Two upright steel columns carry the bridge of a bench-top dispenser. Each needs a cover that hides it and makes a duct for the leads. One design should serve left and right, 600 a year.

Datum: the column's inner face is x = 0 with x outward, its mid-depth is y = 0, and the cover's foot is z = 0. The column fills x = 0 to 15 and y = ±42.5, up to z = 332.7. Its front and rear edges have M4 threads at x = 7.5, z = 17.7 and 201.7. Leads up to 5 thick climb its outer face and need 18 of room.

The cover should end flush with its neighbours: the base's side at x = 35, the bridge's faces at y = ±44 and its top at z = 335.7. Operators brush past the outer top edge, so it must be well rounded.

A holder for a hand control of under 0.5 kg is screwed on outside, with two M3 screws at y = ±12, z = 232.7. Customers choose the side.

The column and its neighbours give the envelope. What is left to me is how to close it with a soft shoulder and no welding. I use 1.5 mm DC01 sheet, laser-cut, folded and powder-coated.

The section is a U, 88 x 35, open toward the bridge. Inside it is 85 wide, so it sits on the column's edges, and 18.5 stays free outside the column for the leads.

At the top the outer wall is rolled over on a 20 mm radius and becomes the lid. The front and rear walls are cut to the same curve, and the rolled strip lies between them with 0.2 of gap a side. That needs no weld to grind.

Front and rear are alike, so the same cover turned round fits the other column. Both get two 4.25 +0.08/0 holes for M3 clinch nuts, since the thin sheet is poor ground for threads and the holder may go on either side. Holes of 4.2 would be 0.05 too small, for the nut's shank can measure 4.22. The M4 screws pass through 4.5 holes in both walls.

CAD program (OpenSCAD, mm):

```openscad
/* Column cover. */

$fn = 96;
eps = 0.01;

CLEARANCE_M4 = 4.5;
CLINCH_M3 = 4.25;  // hole for a self-clinching nut
SHEET = 1.5;
CORNER_GAP = 0.2;
WIDTH = 510;
BASE_H = 108;
FOOT_H = 25;
HALF = WIDTH / 2;
DECK_Z = FOOT_H + BASE_H;
BRIDGE_DEPTH = 88;
BRIDGE_TOP_Z = 465;
OPENING_HALF = 220;
SHOULDER_R = 20;
COLUMN_T = 15;
COLUMN_SCREW_ZS = [147, 331];
COVER_FOOT_Z = DECK_Z - 3.7;
CRADLE_ZS = [346.5, 377.5];
CRADLE_SCREW_PITCH = 24;
COLUMN_SCREW_X = OPENING_HALF + COLUMN_T / 2;
CRADLE_Z = (CRADLE_ZS[0] + CRADLE_ZS[1]) / 2;

half = BRIDGE_DEPTH / 2;
reach = HALF - OPENING_HALF;
top = BRIDGE_TOP_Z - COVER_FOOT_Z;
fold_top = top - SHOULDER_R - 4;
spring = top - SHOULDER_R;

// Points of the shoulder's arc, between two angles.
function shoulder_arc(r, from, to, steps = 45) = [
    for (i = [0:steps])
        let (a = from + (to - from) * i / steps)
            [-SHOULDER_R + r * cos(a), spring + r * sin(a)]
];

// Extrudes a sketch of (x, z).
module along_y(ys) {
    translate([0, ys[1], 0])
        rotate([90, 0, 0])
            linear_extrude(ys[1] - ys[0])
                children();
}

// The plan of the bent wall, filled; inset moves its faces inwards and its open end outwards.
module wall_plan(inset = 0) {
    hull() {
        for (side = [-1, 1])
            translate([-2 * SHEET, side * (half - 2 * SHEET)])
                circle(2 * SHEET - inset);
        translate([-reach - inset, inset - half])
            square([1, 2 * (half - inset)]);
    }
}

// The outer wall rolled over into the shoulder.
module shoulder_section(start) {
    polygon(concat(
        [[0, start]],
        shoulder_arc(SHOULDER_R, 0, 90),
        [[-reach, top], [-reach, top - SHEET]],
        shoulder_arc(SHOULDER_R - SHEET, 90, 0),
        [[-SHEET, start]]
    ));
}

// The upper end of a side wall, below the shoulder.
module cheek_section() {
    translate([-reach, fold_top - eps])
        square([reach - 2 * SHEET, spring - fold_top + eps]);
    intersection() {
        polygon(concat(
            [[-reach, fold_top + SHEET], [0, fold_top + SHEET]],
            shoulder_arc(SHOULDER_R, 0, 90),
            [[-reach, top]]
        ));
        translate([-reach - 1, 0])
            square([reach + 1 - SHEET, top + 1]);
    }
}

// The outer wall is rolled over into the shoulder; the duct for the cables lies behind it.
// Here x = 0 is the cover's outer face, which is x = 35 in the brief; y and z are the brief's.
module column_cover() {
    difference() {
        union() {
            linear_extrude(fold_top)
                difference() {
                    wall_plan();
                    wall_plan(SHEET);
                }

            along_y([2 * SHEET - half, half - 2 * SHEET])
                shoulder_section(fold_top - eps);
            along_y([SHEET + CORNER_GAP - half, half - SHEET - CORNER_GAP])
                shoulder_section(fold_top + SHEET);

            for (side = [0, 1])
                mirror([0, side, 0])
                    along_y([half - SHEET, half])
                        cheek_section();
        }

        for (z = COLUMN_SCREW_ZS)
            translate([COLUMN_SCREW_X - HALF, 0, z - COVER_FOOT_Z])
                rotate([90, 0, 0])
                    cylinder(d = CLEARANCE_M4, h = BRIDGE_DEPTH + 2, center = true);

        // the pendant cradle fits either column
        for (side = [-1, 1])
            translate([-SHEET - 1, side * CRADLE_SCREW_PITCH / 2, CRADLE_Z - COVER_FOOT_Z])
                rotate([0, 90, 0])
                    cylinder(d = CLINCH_M3, h = SHEET + 2);
    }
}

column_cover();
```
